- Two bearers across the floor of a robot's steel tub carry both drive units, about 12 kg each. They lie 152 apart.
- The floor is 1.9 mm sheet and must stay watertight. The walls are 394.7 apart inside.
- Distances from the middle plane, on both sides: the rear one takes an M8 bolt at 140; the front one takes M8 bolts at 30 and 102. They come from above through a 7.94 mm plate and are 16 long.
- Each also takes an M5 x 12 screw at 163 on both sides, through a 5 mm wear strip.
- A chain passes 17.6 above the floor, at 172 to 189 out. Bearer and strip must stay below it.
- The drive chain pulls each unit forward with 2.1 kN, 3.8 at the peak, up to 104 above the bearers' tops.
- 4,800 a year.

Height is the tight limit: 17.6 mm under the chain, less a 5 mm strip. A 10 mm bar leaves 2.6 mm clear and still gives the M8 bolts 8 mm of thread. The holes are tapped right through, and the floor closes them from below, so no bolt pierces the tub.

At the peak, 3.8 kN x 104/152 lifts the rear bolt with 2.6 kN. A solid bar welded to floor and walls takes that, where 1.9 mm sheet alone would flex.

I saw it from 40 x 10 mm S235 flat bar, 394.7 mm long to meet both walls, then drill and tap it in a jig. Every bar gets all six M8 and two M5 holes, so front and rear are the same piece and can't be swapped by mistake.

The part in CadQuery (millimetres):

```python
"""Floor bearer. The floor closes its tapped holes from below."""

import cadquery as cq

WALL = 2.66
SIDES = (-1, 1)
TUB_OUT = 200
TUB_IN = TUB_OUT - WALL
STRIP_SCREW_OUT = 163
BAR_W = 40
BAR_T = 10
BOLT_OUTS = (30, 102, 140)

BEARER_HOLES = [(0, side * out) for side in SIDES for out in BOLT_OUTS]

result = (
    cq.Workplane("XY")
    .box(BAR_W, 2 * TUB_IN, BAR_T, centered=(True, True, False))
    .faces(">Z")
    .workplane(origin=(0, 0, BAR_T))
    .pushPoints(BEARER_HOLES)
    .hole(8)  # M8
    .pushPoints([(0, side * STRIP_SCREW_OUT) for side in SIDES])
    .hole(5)  # M5
)
```
